Ten thousand times a year, a hollow motor shaft needs a nut inside it that turns its rotation into thrust on a 3/8-20 Acme screw, 9.53 mm across with an 8.1 mm root and a lead of 1.27 mm. From the shaft's rear end, the bore is open to a shoulder 31.1 mm in; it is 12.8 mm across at the mouth and 12.5 at the nut's seat, and narrows to 11.2 at the shoulder. The shaft is brass, 17.9 mm across outside the seat, and the seat's bore is held to ±0.009 mm. The nut passes on 890 N both ways at a crawl, with 0.71 N m of torque, and 500 N at 600 rpm for 18 s of each minute, greased and at up to 80 °C; a separate nut takes up the backlash and needs 0.12 mm of free play along the screw in this one.

Steady sliding under load against a steel screw calls for bronze, so I turn the nut from phosphor bronze bar and cut the thread with an Acme form tool.

It is 20 mm long. After the mouths that leaves about 14 turns and 240 mm² of flank, so 890 N presses with 3.7 MPa and 500 N with 2.1, at 0.28 m/s of sliding.

The shoulder stops the nut only in the forward direction. Thrust to the rear and the torque both depend on the fit, so the outside is 0.04 mm over the bore and is held to ±0.0055 mm. I estimate that this holds 2,800 N when loosest and hot, which is to be tested. The 0.3 mm chamfers lead it in.

The thread's groove is 0.53 mm wide at its root and gives the 0.12 mm of play. The bore of 8.35 mm and the groove's 9.7 mm clear the screw's root and crest, so only the flanks carry. Mouths opened to 9.9 mm guide the screw in.

The model, in FreeCAD:

```python
"""Drive nut."""

import math
import FreeCAD as App
import Part
from FreeCAD import Vector

LEAD_IN = 0.3
DRIVE_NUT_D, DRIVE_NUT_L, DRIVE_NUT_PRESS = 12.5, 20, 0.04  # holds 2,800 N at its loosest and hot
LEAD = 1.27
FLANK = 14.5
NUT_MINOR, NUT_MAJOR, NUT_MOUTH = 8.35, 9.7, 9.9
DRIVE_NUT_GROOVE = 0.53


def tan(degrees):
    return math.tan(math.radians(degrees))


def section(*points):
    """A half section (radius, z) about the axis."""
    corners = [Vector(r, 0, z) for r, z in points]
    return Part.makePolygon(corners + corners[:1])


def acme_groove(tip_d, open_d, tip_w, start, end):
    """The thread's groove, which passes +x at z = 0 and runs out past start and end."""
    wide = tip_w + abs(open_d - tip_d) * tan(FLANK)
    first, last = math.floor(start / LEAD) - 1, math.ceil(end / LEAD) + 1
    path = Part.Wire(Part.makeLongHelix(LEAD, (last - first) * LEAD, tip_d / 2, 0))
    profile = section((tip_d / 2, -tip_w / 2), (open_d / 2, -wide / 2), (open_d / 2, wide / 2), (tip_d / 2, tip_w / 2))
    return path.makePipeShell([profile], True, True, 1).translated(Vector(0, 0, first * LEAD))


groove = acme_groove(NUT_MAJOR, NUT_MINOR - 0.2, DRIVE_NUT_GROOVE, 0, DRIVE_NUT_L)

nut = Part.makeCylinder((DRIVE_NUT_D + DRIVE_NUT_PRESS) / 2, DRIVE_NUT_L)
nut = nut.makeChamfer(LEAD_IN, [e for e in nut.Edges if isinstance(e.Curve, Part.Circle)])

bore = Part.makeCylinder(NUT_MINOR / 2, DRIVE_NUT_L).rotated(Vector(0, 0, 0), Vector(0, 0, 1), 90)
nut = nut.cut(bore)
mouths = [e for e in nut.Edges if isinstance(e.Curve, Part.Circle) and e.Curve.Radius < NUT_MINOR / 2 + 0.01]
nut = nut.makeChamfer((NUT_MOUTH - NUT_MINOR) / 2, mouths)

nut = nut.cut(groove)

result = nut
Part.show(result)
```
